Dust must stay in the bin while air goes on to the fan, and this part holds the filter cloth between them. Datum: the bin's inside floor, at the foot of its front wall, on the centreline. The bin is 68.9 mm wide there, and each side leans out 11.5°. It is 27.3 mm deep, with R3 upright corners and R0.7 round the floor. The air outlet, 15 mm across, is in the front wall, 25 mm to one side and 10.8 mm up. Two hexagonal sockets, 2.44 mm across flats with crush ribs inside, go 2.2 mm down into the floor at ±22 mm, 4.2 mm from the wall. Two ribs beyond ±32 mm face the wall at 5.7 mm. The cloth is felt, 63 x 21 x 0.5 mm. Air flow is 0.8 litre a second at under 200 Pa. The user takes it out to clean; 200,000 a year.

The outlet is small and off to one side, so cloth laid straight over it would clog in one spot. I hold the cloth 5.5 mm off the wall, and the space behind it lets all of it draw. Five windows of 10.5 x 17 mm give about 890 mm², five times the outlet's area, so air crosses the cloth at 0.9 m/s. The cloth overlaps them by 2 mm or more for its glue.

It is one ABS moulding: a 1.3 mm plate that follows the bin's leaning sides with 0.15 mm of room, and a rim behind it that lies on the wall round the outlet. Suction pulls that rim shut. The rim is set in 3 mm to miss the bin's rounded corners, and a ledge along the top covers the gap this leaves. A 0.6 mm chamfer clears the fillet at the floor. Two hexagonal pegs, 2.3 mm across flats with tapered ends, grip in the sockets. Without a lip the frame would give the hand nothing to pull by: its ledge lies on the wall, and the rest of its dust side is flat but for the cloth. So a lip runs along the top of the plate's dust side, 20 mm wide, 5 mm deep and 1.3 mm thick at its root, and a fingertip under it lifts the frame out. The fillet under the lip stays 1.1 mm above the cloth.

The model, in build123d:

```python
"""Filter frame. It stands across the bin's front, z toward the dust; its rim lies on the wall all round the outlet.

y is up. The brief's datum, the foot of the bin's front wall, lies at y = 9.2, z = -5.5.
"""

from math import radians, tan
from build123d import *

WALL, THIN = 1.6, 1.3
DRAFT = 1.0
ROOT = 0.6  # the fillet where two thin walls meet
DECK_Z = 36.5
MOUTH = (40.0, -6.4, 52.5)
BIN_LEAN = 11.5
BIN_FLOOR_Z = 9.2
BIN_ROUND = 3.0
FILTER_TOP_Z = 35.0
FILTER_DEPTH = 5.5
FILTER_WINDOW, FILTER_PITCH, FILTER_Z = (10.5, 17.0), 12.0, 21.5
DOWEL_X, DOWEL_D, DOWEL_L = 22.0, 2.3, 2.2  # the frame's two hexagonal pegs, held by crush ribs
LIP_W, LIP_DEPTH = 20.0, 5.0  # the finger lip on the dust side


def lean(height, angle=DRAFT):
    return height * tan(radians(angle))


CUT = Mode.SUBTRACT


def pad(w, h, *places, r=0):
    with BuildSketch() as s:
        with Locations(*(places or [(0, 0)])):
            RectangleRounded(w, h, r) if r else Rectangle(w, h)
    return s.sketch


def figure(*corners):
    """A polygon; a third number rounds that corner."""
    with BuildSketch() as s:
        Polygon(*[c[:2] for c in corners], align=None)
        for c in corners:
            if len(c) > 2:
                fillet(s.vertices().sort_by_distance((*c[:2], 0))[0], c[2])
    return s.sketch


def hexagon(across_flats):
    with BuildSketch() as s:
        RegularPolygon(across_flats / 2, 6, major_radius=False)
    return s.sketch


def prism(sketch, z0, z1, draft=DRAFT):
    """The sketch drawn from z0 to z1, narrowing toward z1 by the draft."""
    with BuildPart() as p:
        extrude(sketch, amount=abs(z1 - z0), dir=(0, 0, 1), taper=draft)
        if z1 < z0:
            mirror(about=Plane.XY, mode=Mode.REPLACE)
    return Pos(Z=z0) * p.part


def draw(sketch, z0, z1, draft=DRAFT, mode=Mode.ADD):
    add(prism(sketch, z0, z1, draft), mode=mode)


def pocket(sketch, z0, z1, draft=DRAFT, radius=ROOT):
    """Cuts a drafted pocket whose floor at z1 is filleted into its walls."""
    with BuildPart(mode=Mode.PRIVATE) as room:
        draw(sketch, z0, z1, draft)
        fillet(level(room, z1).edges(), radius)
    add(room.part, mode=CUT)


def level(builder, z):
    """The flat faces at a height."""
    return builder.faces().filter_by(Plane.XY).filter_by_position(Axis.Z, z - 0.001, z + 0.001)


def filter_outline(inset, foot, top):
    def half(z):
        return MOUTH[0] - lean(DECK_Z - z, BIN_LEAN) - inset
    return figure((-half(foot), foot, 1.2), (half(foot), foot, 1.2), (half(top), top, 0.7), (-half(top), top, 0.7))


with BuildPart() as p:
    draw(filter_outline(0.15, BIN_FLOOR_Z, FILTER_TOP_Z), -THIN, 0, 0)
    draw(filter_outline(BIN_ROUND, BIN_FLOOR_Z, FILTER_TOP_Z - 0.4), -THIN, -FILTER_DEPTH)
    with BuildPart(mode=Mode.PRIVATE) as ledge:
        width = 2 * (MOUTH[0] - lean(DECK_Z - FILTER_TOP_Z + WALL, BIN_LEAN) - 0.25)
        draw(pad(width, WALL, (0, FILTER_TOP_Z - WALL / 2)), -THIN, -FILTER_DEPTH)
        fillet(ledge.edges().group_by(Axis.Z)[0].filter_by(Axis.Y), BIN_ROUND)
    add(ledge.part)
    with Locations(*[Pos(s * DOWEL_X, BIN_FLOOR_Z, -THIN) * Rot(X=90) for s in (1, -1)]):
        draw(hexagon(DOWEL_D), -0.5, DOWEL_L - 0.6, 0)
        draw(hexagon(DOWEL_D), DOWEL_L - 0.6, DOWEL_L, 28)
    # A chamfer along its foot clears the fillet of the bin's floor
    foot = figure((BIN_FLOOR_Z, -FILTER_DEPTH), (BIN_FLOOR_Z + ROOT, -FILTER_DEPTH), (BIN_FLOOR_Z, ROOT - FILTER_DEPTH))
    extrude(Plane.YZ * foot, amount=MOUTH[0], both=True, mode=CUT)
    pocket(filter_outline(BIN_ROUND + THIN, BIN_FLOOR_Z + THIN, FILTER_TOP_Z - THIN), -FILTER_DEPTH, -THIN)
    draw(pad(*FILTER_WINDOW, *[(k * FILTER_PITCH, FILTER_Z) for k in range(-2, 3)], r=1), -THIN, 0, DRAFT, CUT)
    # A fingertip under this lip lifts the frame out
    top, under, slope = FILTER_TOP_Z, FILTER_TOP_Z - THIN, lean(LIP_DEPTH)
    side = figure((under - 1, -0.5), (top, -0.5), (top, 0), (top - slope, LIP_DEPTH, 0.4), (under + slope, LIP_DEPTH, 0.4), (under, 0, ROOT), (under - 1, 0))
    with BuildPart(mode=Mode.PRIVATE) as lip:
        extrude(Plane.YZ * side, amount=LIP_W, both=True)
        draw(pad(LIP_W, 4 * THIN, (0, under)), -0.5, LIP_DEPTH, DRAFT, Mode.INTERSECT)
    add(lip.part)

result = p.part
```
